If the motor of a vertical slide fails to switch off, a lug on the slide must run into a soft buffer at each end of its travel. Design the post that carries one buffer. The buffer is a bought urethane ring, 12 mm bore, 20 mm outside, 30 mm long, with its axis square to a machined grey iron seat of 36 x 32 mm. The lug passes 6 mm above that seat and strikes the ring from the side, over the rest of its length. The stalled drive pushes with 1700 N. The ring must stay on without glue and be replaceable by hand. 80 posts are needed a year.

The push comes from the side, so the post is a short cantilever. I turn it from C45 bar and black it.

The stem is 12.4 mm across, 0.4 mm over the ring's bore, so the urethane stretches over it and grips. A foot of 20 mm spreads the load on the seat. It is 4 mm thick, which leaves 2 mm under the passing lug.

One M6 screw runs through a 6.6 mm bore. The post is 24 mm high, so the screw's 6 mm head ends at 30 mm, inside the ring, whose top is at 34 mm.

With the load at the middle of the lug's contact, 16 mm above the foot, the stem sees 27 N m. The hollow section has 172 mm³, which gives about 160 MPa, well within C45. A 1 mm radius eases the corner at the foot, and a small chamfer leads the ring on.

The model, in CadQuery:

```python
"""Stop post."""

import cadquery as cq

BUFFER_D = 20
BUFFER_BORE = 12
BUFFER_STRETCH = 0.4
STOP_FOOT_T = 4
STOP_POST_H = 24
CLEARANCE = {3: 3.4, 4: 4.5, 5: 5.5, 6: 6.6, 8: 9, 10: 11, 12: 13.5, 16: 17.5}


def make_stop_post():
    """It takes the stalled drive's 1700 N on the buffer that is drawn over it."""
    stem = BUFFER_BORE + BUFFER_STRETCH
    radius = 1
    return (
        cq.Workplane("XZ")
        .moveTo(CLEARANCE[6] / 2, 0)
        .lineTo(BUFFER_D / 2, 0)
        .lineTo(BUFFER_D / 2, STOP_FOOT_T)
        .lineTo(stem / 2 + radius, STOP_FOOT_T)
        .tangentArcPoint((stem / 2, STOP_FOOT_T + radius), relative=False)
        .lineTo(stem / 2, STOP_POST_H - 1)
        .lineTo((stem - 1) / 2, STOP_POST_H)
        .lineTo(CLEARANCE[6] / 2, STOP_POST_H)
        .close()
        .revolve(360, (0, 0, 0), (0, 1, 0))
    )


result = make_stop_post()
```
